- Plugs the rear end of the round can that holds a gripper's motor, and carries the socket for its lead.
- The can: 38 mm outside, 27 mm bore. Its end face is the datum.
- The motor ends 15 mm inside the can. Its wires need at least 8 mm of free depth.
- The socket has an M8 thread 5 mm long and an 11 mm collar. Its centre lies 7.5 mm off the can's axis.
- The gripper is pushed among straps and wires, and nothing should catch on its rear edge.
- Rain and mud; the can must be tight.
- Loads: a 50 N tug at the lead, and knocks.
- We need 300 a year.

Screws in the can's 5.5 mm wall would leave little metal round them and still need a seal, so the cap is bonded in. Its spigot is 26.96 mm across and 5 mm long, which leaves a 0.02 mm film all round that also seals. The 0.5 mm chamfers on the spigot's end and in the can's mouth leave 4 mm of that length to hold. A 50 N tug on π × 27 × 4 = 339 mm² of bond is 0.15 MPa.

The spigot leaves 10 mm behind the motor for the wires. Outside, the cap is flush with the can and 7 mm thick. A 4 mm chamfer takes off the edge that would catch on straps. It leaves a flat face 30 mm across, and the socket's collar reaches only 13 mm from the axis, so it seats fully.

The M8 hole runs right through, 12 mm deep, for thread and wires. The part is turned from 6061 bar and the hole tapped in a jig. The price of bonding is that a motor change means breaking the joint.

The model, in FreeCAD:

```python
"""Can cap."""

import FreeCAD as App
import Part
from FreeCAD import Vector

CAN_D = 38

CAN_CAP_H = 7
CAN_PLUG = Vector(-7.5, 0, -CAN_CAP_H)


def make_can_cap():
    # flange with a 4 mm chamfer below
    chamfer = Part.makeCone(CAN_D / 2 - 4, CAN_D / 2, 4, Vector(0, 0, -CAN_CAP_H))
    flange = Part.makeCylinder(CAN_D / 2, CAN_CAP_H - 4, Vector(0, 0, 4 - CAN_CAP_H))

    # spigot with a 0.5 mm chamfer on top
    spigot = Part.makeCylinder(13.48, 4.5)
    tip = Part.makeCone(13.48, 13.48 - 0.5, 0.5, Vector(0, 0, 4.5))

    cap = chamfer.multiFuse([flange, spigot, tip]).removeSplitter()
    return cap.cut(Part.makeCylinder(8 / 2, CAN_CAP_H + 5, CAN_PLUG))


result = make_can_cap()
Part.show(result)
```
